This gear takes the drive from a small electric motor to the long shaft that feeds both axles of a robot car. Positions are along the shaft from the front face of the motor pinion's teeth.

- Pinion: brass, 16 teeth, module 0.6, 20 degree pressure angle, 5.5 mm wide, axis 19.2 mm from the shaft's.
- The shaft must turn at a third of the motor's speed.
- Shaft: 4 mm diameter, with a 1.5 mm cross hole at 7.4 mm.
- Room: a motor bracket ends at -2 mm and a cover wall begins at 10.4 mm. The cover leaves a radius of 15.8 mm.
- Duty: 1,000 rpm, 0.19 N·m peak, indoors, quiet enough for a classroom, without regular greasing.
- 100 a year.

Three times 16 teeth gives 48, and at module 0.6 the pitch radii of 14.4 and 4.8 mm add up to the 19.2 mm centre distance. I choose acetal because it runs quietly on brass with little or no grease. At 0.19 N·m the teeth carry 190 / 14.4 = 13 N. Over a 5 mm face that is about 11 MPa at the root, which acetal bears easily.

The gear's teeth are 0.5 mm narrower than the pinion's. A 10 mm hub behind them reaches 9.8 mm, 0.6 mm short of the cover, and gives the cross pin 3 mm of material on each side of the shaft. Its hole is 1.6 mm, slightly over the shaft's, so a spring pin squeezes the plastic less.

Blank and bore are turned in one chucking, so the teeth run true, and the teeth are then hobbed. The hub is smaller than the tooth roots, which lets the hob run out.

The model, in build123d:

```python
"""Spur gear."""

from math import acos, cos, degrees, pi, radians, sin, tan
from build123d import *

SHAFT_D = 4
SPUR_M = 0.6
SPUR_TEETH = 48
BACKLASH = 0.06
SPUR_W = 5
SPUR_L = 9.8
SPUR_HUB = 10
SPUR_PIN = 7.4
SPUR_PIN_HOLE = 1.6
CUT = Mode.SUBTRACT
X, Y, Z = Vector(1, 0, 0), Vector(0, 1, 0), Vector(0, 0, 1)


def outline(points):
    """A closed sketch through (u, v) corners; a third number rounds that corner."""
    with BuildSketch() as sketch:
        Polygon(*[p[:2] for p in points], align=None)
        for u, v, radius in (p for p in points if len(p) == 3):
            fillet(sketch.vertices().sort_by_distance((u, v, 0))[0], radius)
    return sketch.sketch


def pad(axis, sketch, start, end, mode=Mode.ADD):
    """Extrudes a sketch along an axis. It is drawn in (y, z) for X, (x, z) for Y and (x, y) for Z."""
    plane = Plane.YZ if axis == X else Plane.XZ if axis == Y else Plane.XY
    extrude(Pos(axis * start) * (plane * sketch), amount=end - start, dir=axis, mode=mode)


def boss(axis, centres, d, start, end, mode=Mode.ADD):
    with BuildSketch() as sketch:
        with Locations(*centres):
            Circle(d / 2)
    pad(axis, sketch.sketch, start, end, mode)


def bore(axis, centres, d, start, end):
    boss(axis, centres, d, start, end, CUT)


def turned(profile, at=(0, 0, 0), mode=Mode.ADD):
    """Revolves a closed (diameter, z) outline about Z."""
    section = Plane.XZ * outline([(p[0] / 2, *p[1:]) for p in profile])
    revolve(Pos(at) * section, Axis(at, Z), mode=mode)


def span(half):
    return (-half, half)


def polar(radius, angle):
    return (radius * cos(radians(angle)), radius * sin(radians(angle)))


def tooth_gap(module, teeth, backlash):
    """The gap between two 20 degree involute teeth, on +X."""
    pitch, angle = module * teeth / 2, radians(20)
    base, root, tip = pitch * cos(angle), pitch - 1.25 * module, pitch + 1.3 * module

    def flank(radius, side):
        roll = acos(min(base / radius, 1))
        half = (pi * module / 2 + backlash) / (2 * pitch) + tan(roll) - roll - tan(angle) + angle
        return polar(radius, side * degrees(half))

    with BuildSketch() as gap:
        with BuildLine():
            for side in (1, -1):
                ThreePointArc(flank(max(base, root), side), flank(pitch, side), flank(tip, side))
                if base > root:
                    Line(flank(root, side), flank(base, side))
            Line(flank(root, 1), flank(root, -1))
            Line(flank(tip, 1), flank(tip, -1))
        make_face()
    return gap.sketch


def spur_teeth(teeth, width):
    """Cuts spur teeth into a blank that stands on z = 0, with a tooth on +X."""
    with BuildSketch() as gaps:
        with PolarLocations(0, teeth, 180 / teeth):
            add(tooth_gap(SPUR_M, teeth, BACKLASH))
    pad(Z, gaps.sketch, 0, width, CUT)


SPUR_BLANK = [(SPUR_M * (SPUR_TEETH + 2), 0), (SPUR_M * (SPUR_TEETH + 2), SPUR_W), (SPUR_HUB, SPUR_W), (SPUR_HUB, SPUR_L - 0.4), (SPUR_HUB - 0.8, SPUR_L)]

with BuildPart() as gear:
    turned([(SHAFT_D, 0), *SPUR_BLANK, (SHAFT_D, SPUR_L)])
    spur_teeth(SPUR_TEETH, SPUR_W)
    bore(X, [(0, SPUR_PIN)], SPUR_PIN_HOLE, *span(SPUR_HUB))

result = gear.part
```
